- Purpose: hold six leads in place where they cross the front end of a sheet-metal bridge over a robot's battery.
- Datum: the middle of the bridge's flat top. X is across, heights are above that face.
- Leads run level, square across the part. Diameter at (x, height): 5 at (−69, 25); 3 at (−58, 21); 4 at (12, 13); 5 at (53, 25); 3 at (64, 21); 3 at (64, 25).
- The bridge is 138 wide. Between a wheel driver's plate and the bridge's bend, 12 mm of flat is free along the leads.
- Room: 156 between two beams; a deck 36 above. The rim of the deck's cable grommet hangs 2 lower, over the front 5 of the free flat.
- Loads: only the leads' weight and the shaking of driving.
- Leads go in by hand and come out for service, without tools.
- 2,000 a year.

Leads that shake need a soft grip that can't chafe them, so the comb is EPDM sheet, 8 mm thick, bonded upright on the bridge. It fits the 12 mm flat with 2 to spare on each side. A water jet cuts the outline and all slots from the sheet, and needs no die. A steel-rule die would squeeze rubber this thick, and slots as narrow as 2.6 would come out too uneven for their grip of 0.4.

Each slot is open at the top and 0.4 narrower than its lead, which is pushed in and stays. Its bottom lies at the lead's underside, so nothing is bent up or down. The two leads at x = 64 share one slot, one above the other: five slots serve six leads.

The comb is 152 wide, more than the bridge, because the lead at −69 needs rubber on its outer side; 4.7 is left there. Its height of 28.5 reaches 1 above the highest lead and clears the deck by 7.5, and the grommet's rim by 5.5. That is enough for service: with the deck on, even a lead of 5 can be lifted out over the comb, with 0.5 to spare under the rim. A comb of 33 would leave only 3 under the deck and 1 under the rim, and the leads of 4 and 5 would lack up to 4.

The model, in build123d:

```python
"""Front comb, drawn lying down: x is across, y the height above the bridge, and z runs along the leads, away from the wheel driver.

The bridge is called strap below, and the z values in the tables count from the floor.
"""

from build123d import *

SIDES = (-1, 1)
FRONT, REAR = -1, 1
sheet = 2
pan_z = 36
battery_size = (140, 176, 80)
pad_fitted = 7
port_h = 13
base_comb_size = (152, 28.5)  # low enough that a lead of 5 lifts out under the deck's grommet
driver_ports = {"supply": (12, REAR, 7), "bus out": (-18, REAR, 4), "stop": (41, REAR, 3), "bus in": (12, FRONT, 4)}  # x, end, cable
base_ways = {"battery": (-58, 138, 7, (REAR,)), "gauge": (-58, 146, 3, (FRONT,)), "base": (-69, 150, 5, SIDES), "lidar": (53, 150, 5, SIDES),
             "cliff": (64, 146, 3, SIDES), "monitor": (64, 150, 3, SIDES)}  # beside the wheel driver: x, z, cable, the combs that it passes
comb_size = (126, 31, 8)
comb_grip = 0.4
strap_top = pan_z + battery_size[2] + pad_fitted + sheet
driver_port_z = strap_top + port_h


def base_comb_slots(end):
    """For each x, the lowest lead there: its height over the strap, and its diameter."""
    ways = [(x, driver_port_z, d) for x, at, d in driver_ports.values() if at == end] + [(x, z, d) for x, z, d, ends in base_ways.values() if end in ends]
    return {x: (z - strap_top, d) for x, z, d in sorted(ways, reverse=True)}


end = FRONT

with BuildPart() as comb:
    with BuildSketch():
        Rectangle(*base_comb_size, align=(Align.CENTER, Align.MIN))
        for x, (height, d) in base_comb_slots(end).items():
            with Locations((x, height - d / 2)):
                Rectangle(d - comb_grip, base_comb_size[1], align=(Align.CENTER, Align.MIN), mode=Mode.SUBTRACT)
    extrude(amount=comb_size[2])

result = comb.part
```
